Close the back of a toy drone's transmitter. Datum, mm: x from centre, y from lower edge, z forward from seam. The front's outline is 154 x 139 with a 57 wide head up to y 144; its six 4.4 bosses reach z −1.2 at (±65, 18), (±66, 75), (±16, 134). The board's rear face lies at z −9.1, with holes at (±56, 49), (±47, 82), (±18, 112). Four AA cells lie at 16.2 pitch about y 56, z −21, with end contacts and an 82 x 76 sliding cover. Two 9 mm guide tubes run along y at x ±38.5, z −16; 2 mm legs leave them upward, pressed from above into shoes that stand at y 7; each spring pushes up at y 124 with 7.4 N, and there the shoes end the phone holder's stroke. The antenna has a 7.5 spigot at z −11. Keys of 17 x 6.6 leave the sloping top at x ±53. Phones up to 11.5 thick stand on the head. Expect 1 m drops; 100,000 a year.

Nearly everything inside hangs on this part, so it is one ABS moulding with 1.6 mm walls, 30 mm deep at the cells and 22 mm at the head.

The cells go in from behind, into four channels with slots for the contacts. The box they form ends 3 mm short of the board, which leaves room for its pins. The cover lies in a 1.6 mm recess, with four slots for its hooks and one for its catch.

Six posts carry the board. Six deep wells take the case screws from behind, and the front's bosses nest 1.2 mm into their tops, which lines up the halves.

Each guide tube lies in two saddles. Its spring pushes on a small wall, braced by two ribs, with a 2.3 mm hole for the leg. Two lugs on the head stand behind the phone's lower edge. Lugs, leg holes and the antenna's collar all face upward, so one slide forms them. The drop is to be tested.

The part in build123d (millimetres):

```python
"""Transmitter back."""

import functools
import math
from build123d import *

BASE = (Align.CENTER, Align.CENTER, Align.MIN)
DRAFT = 1
RIB_DRAFT = 0.6
WALL = 0.9
TX_WALL = 1.6
TX_BACK, TX_BACK_EDGE, HEAD_BACK = 30, 12, 22
TX_OUTLINE = [(76, 0, 19), (77, 129, 17), (34, 139, 60)]  # x, y, corner radius
TX_HEAD = [(20, 97, 6), (28.5, 126, 20), (26.5, 144, 5)]
HEAD_EDGE = 4
SHOULDER_X = 53
SHOULDER_L = 17
SHOULDER_W = 6.6
LOOP_X = 38.5
LOOP_Z = 3.8
LOOP_TOP = 151
CLIP_T = 16
LIP_L, LIP_H, LIP_T = 40, 4, 1.5
LEG_Z, LEG_FOOT, LEG_HOLE = -16, 7, 2.3
SPRING_SEAT = 124
TUBE_D = 9
SADDLE_YS = (20, 100)
AERIAL_Z = -11
AERIAL_Y = 158
AERIAL_FOOT_D = 12.5
AERIAL_SPIGOT = 7.6
TX_BOARD_Z = -7.5
TX_BOARD_T = 1.6
SHOULDER_PLAY = 0.5
TX_POSTS = [(s * x, y) for x, y in ((56, 49), (47, 82), (18, 112)) for s in (-1, 1)]
TX_SCREWS = [(s * x, y) for x, y in ((65, 18), (66, 75), (16, 134)) for s in (-1, 1)]
TX_PILOT_D = 1.76
TX_CLEAR_D = 2.7
TX_BOSS_D = 4.4
TX_WELL_D = 4.8
TX_NEST = 1.2  # the front's bosses nest in the back's
AA_PITCH = 16.2
AA_Y = 56
AA_Z = -21.05
AA_ROOM = 56
CONTACT_W = 12
CONTACT_H = 14.7
CONTACT_SLOT = 1.1
TAB_D = 2
COVER_W, COVER_L, COVER_Y, COVER_SLIDE, COVER_CLICK = 82, 76, 56, 3, 34.5
HOOK_W = 5
HOOK_L = 1.6
HOOKS = [(x, y) for x in (-36.6, 36.6) for y in (-26, 16)]
AA_FLOOR = AA_Z + CONTACT_H / 2
TOP_SLOPE = math.atan2(TX_OUTLINE[2][1] - TX_OUTLINE[1][1], TX_OUTLINE[1][0] - TX_OUTLINE[2][0])
SHOULDER_Y = TX_OUTLINE[1][1] + (TX_OUTLINE[1][0] - SHOULDER_X) * math.tan(TOP_SLOPE)
SHOULDERS = [Pos(s * SHOULDER_X, SHOULDER_Y) * Rot(0, 0, -s * math.degrees(TOP_SLOPE)) for s in (-1, 1)]
SHOULDER_Z = TX_BOARD_Z + 3.8
HEAD_TOP, LIP_Z = TX_HEAD[-1][1], CLIP_T / 2 + 0.3
AA_XS = [(k - 1.5) * AA_PITCH for k in range(4)]
CONTACT_Y = AA_ROOM / 2 + CONTACT_SLOT / 2
TWIN_SLOTS = [(-AA_PITCH, AA_Y + CONTACT_Y), (0, AA_Y - CONTACT_Y), (AA_PITCH, AA_Y + CONTACT_Y)]
END_SLOTS = [(x, AA_Y - CONTACT_Y) for x in (AA_XS[0], AA_XS[3])]


def tan(degrees):
    return math.tan(math.radians(degrees))


def rod(d, z0, z1, mode=Mode.ADD):
    """A plain round between two heights."""
    with Locations((0, 0, min(z0, z1))):
        Cylinder(d / 2, abs(z1 - z0), align=BASE, mode=mode)


def pillar(d, root, tip, mode=Mode.ADD, draft=RIB_DRAFT):
    """A boss or core pin: d at its tip, with draft toward its root."""
    radii = (d / 2 + abs(tip - root) * tan(draft), d / 2)
    with Locations((0, 0, min(root, tip))):
        Cone(*(radii if root < tip else radii[::-1]), abs(tip - root), align=BASE, mode=mode)


def block(w, l, z0, z1, mode=Mode.ADD):
    """A plain box between two heights."""
    with Locations((0, 0, min(z0, z1))):
        Box(w, l, abs(z1 - z0), align=BASE, mode=mode)


def rib(w, l, root, tip, mode=Mode.ADD):
    """A rib or pocket: w x l at its tip, with draft toward its root."""
    grow = 2 * abs(tip - root) * tan(RIB_DRAFT)
    add(Solid.make_loft([Pos(0, 0, z) * Wire.make_rect(w + g, l + g) for z, g in ((root, grow), (tip, 0))], ruled=True), mode=mode)


def corners(half, inset=0):
    """A symmetric outline from the corners of its right half (x, y, radius), moved in by inset."""
    points = [*half, *((-x, y, r) for x, y, r in half[::-1])]
    with BuildSketch() as plan:
        Polygon([p[:2] for p in points], align=None)
        for x, y, r in points:
            fillet(plan.vertices().sort_by_distance((x, y, 0))[0], r)
        if inset:
            offset(amount=-inset)
    return plan.sketch


def pad(plan, root, tip, edge):
    """An outline drawn out from root to tip with draft, its far edge rounded."""
    with BuildPart(mode=Mode.PRIVATE) as solid:
        extrude(Pos(0, 0, root) * plan, abs(tip - root), dir=(0, 0, tip - root), taper=DRAFT)
        fillet(solid.faces().sort_by(Axis.Z)[-1 if tip > root else 0].edges(), edge)
    return solid.part


@functools.cache
def back_skin(inset=0):
    """The back of the case as a solid; with an inset, the room inside it."""
    with BuildPart() as skin:
        add(pad(corners(TX_OUTLINE, inset), 0, inset - TX_BACK, TX_BACK_EDGE - inset))
        add(pad(corners(TX_HEAD, inset), 0, inset - HEAD_BACK, HEAD_EDGE - inset))
    return skin.part


@functools.cache
def make_transmitter_back():
    """Carries the board, the cells and the antenna"""
    ledge, under = TX_WALL - TX_BACK, TX_BOARD_Z - TX_BOARD_T
    with BuildPart() as room:
        add(back_skin(TX_WALL))
        with Locations((0, AA_Y)):
            rib(4 * AA_PITCH + 1.6, AA_ROOM + 2 * CONTACT_SLOT + 2.8, -TX_BACK, AA_FLOOR + TX_WALL, Mode.SUBTRACT)
        with Locations((0, COVER_Y - COVER_SLIDE / 2)):
            block(COVER_W + 3, COVER_L + COVER_SLIDE + 3, -TX_BACK, ledge + TX_WALL, Mode.SUBTRACT)
        with Locations(*TX_POSTS):
            pillar(TX_BOSS_D, -TX_BACK, under, Mode.SUBTRACT)
        with Locations(*TX_SCREWS):
            pillar(TX_WELL_D + 2.6, -TX_BACK, 0, Mode.SUBTRACT)
        # For each guide tube of the holder: two saddles, a braced wall that guides the leg and seats the spring, and a rib that backs the shoe while the leg is pressed in
        with Locations(*[(s * LOOP_X, 0) for s in (-1, 1)]):
            with Locations(*[(0, y) for y in SADDLE_YS]):
                rib(TUBE_D + 2.4, 1.1, -TX_BACK, LEG_Z - 0.5, Mode.SUBTRACT)
            with Locations((0, SPRING_SEAT + 0.7)):
                rib(TUBE_D, 1.3, -TX_BACK, LEG_Z + TUBE_D / 2, Mode.SUBTRACT)
            with Locations(*[(side * (TUBE_D / 2 - 1), SPRING_SEAT + 10.7) for side in (-1, 1)]):
                rib(WALL, 20, -TX_BACK, LEG_Z + TUBE_D / 2 - 1, Mode.SUBTRACT)
            with Locations((0, LEG_FOOT / 2 - 0.2)):
                rib(1.2, LEG_FOOT - 0.4, -TX_BACK, LEG_Z + TUBE_D / 2 - 1, Mode.SUBTRACT)
    with BuildPart() as back:
        add(back_skin())
        with Locations((0, (AERIAL_Y + HEAD_TOP - 1) / 2, AERIAL_Z)):
            Cone(AERIAL_FOOT_D / 2 + 0.3, AERIAL_FOOT_D / 2 - 0.3, AERIAL_Y - HEAD_TOP + 1, rotation=(-90, 0, 0))
        # Two lugs stand behind the phone's lower edge
        with Locations(*[Pos(s * 3 * LIP_L / 8, HEAD_TOP, LOOP_Z - LIP_Z - LIP_T / 2) * Rot(-90, 0, 0) for s in (-1, 1)]):
            rib(LIP_L / 4, LIP_T, -1, LIP_H)
        add(room.part, mode=Mode.SUBTRACT)
        with Locations(Pos(0, AERIAL_Y, AERIAL_Z) * Rot(-90, 0, 0)):
            pillar(AERIAL_SPIGOT - 0.25, 0, -18, Mode.SUBTRACT)
        with Locations(*TX_SCREWS):
            pillar(TX_WELL_D, -TX_BACK, -TX_NEST - TX_WALL, Mode.SUBTRACT)
            rod(TX_CLEAR_D, -TX_NEST - TX_WALL, 0, Mode.SUBTRACT)
            rod(TX_BOSS_D + 0.4, -TX_NEST, 0, Mode.SUBTRACT)
        with Locations(*TX_POSTS):
            pillar(TX_PILOT_D - 0.25, under, under - 17, Mode.SUBTRACT)
        with Locations(*SHOULDERS):
            block(SHOULDER_L + 2 * SHOULDER_PLAY, 8, SHOULDER_Z - SHOULDER_W / 2 - SHOULDER_PLAY, 0, Mode.SUBTRACT)
        with Locations(*[Pos(s * LOOP_X, 0, LEG_Z) * Rot(-90, 0, 0) for s in (-1, 1)]):
            rod(LEG_HOLE, SPRING_SEAT - 1, LOOP_TOP, Mode.SUBTRACT)
            for y in SADDLE_YS:
                rod(TUBE_D + 0.06, y - 1, y + 1, Mode.SUBTRACT)
        # The cover's recess, with slots for its hooks and its catch
        with BuildSketch(Plane.XY.offset(-TX_BACK)):
            with Locations((0, COVER_Y - COVER_SLIDE / 2)):
                RectangleRounded(COVER_W + 0.4, COVER_L + COVER_SLIDE + 0.4, 3.2)
        extrude(amount=TX_WALL, mode=Mode.SUBTRACT)
        with Locations(*[(x, COVER_Y + y - COVER_SLIDE / 2) for x, y in HOOKS]):
            block(HOOK_W + 0.4, HOOK_L + COVER_SLIDE + 0.4, ledge, ledge + TX_WALL, Mode.SUBTRACT)
        with Locations((0, COVER_Y + COVER_CLICK)):
            block(9, 2.2, ledge, ledge + TX_WALL, Mode.SUBTRACT)
        # Four channels for the cells, and the slots of their contacts
        with Locations(*[(x, AA_Y) for x in AA_XS]):
            rib(AA_PITCH - 1.5, AA_ROOM - 3, ledge, AA_FLOOR, Mode.SUBTRACT)
            rib(CONTACT_W - 3, AA_ROOM + 0.6, ledge, AA_FLOOR, Mode.SUBTRACT)
        with Locations(*TWIN_SLOTS):
            rib(AA_PITCH + CONTACT_W + 0.1, CONTACT_SLOT, ledge, AA_FLOOR, Mode.SUBTRACT)
        with Locations(*END_SLOTS):
            rib(CONTACT_W + 0.1, CONTACT_SLOT, ledge, AA_FLOOR, Mode.SUBTRACT)
            block(TAB_D + 1, CONTACT_SLOT, AA_FLOOR, AA_FLOOR + TX_WALL, Mode.SUBTRACT)
    return back.part


result = make_transmitter_back()
```
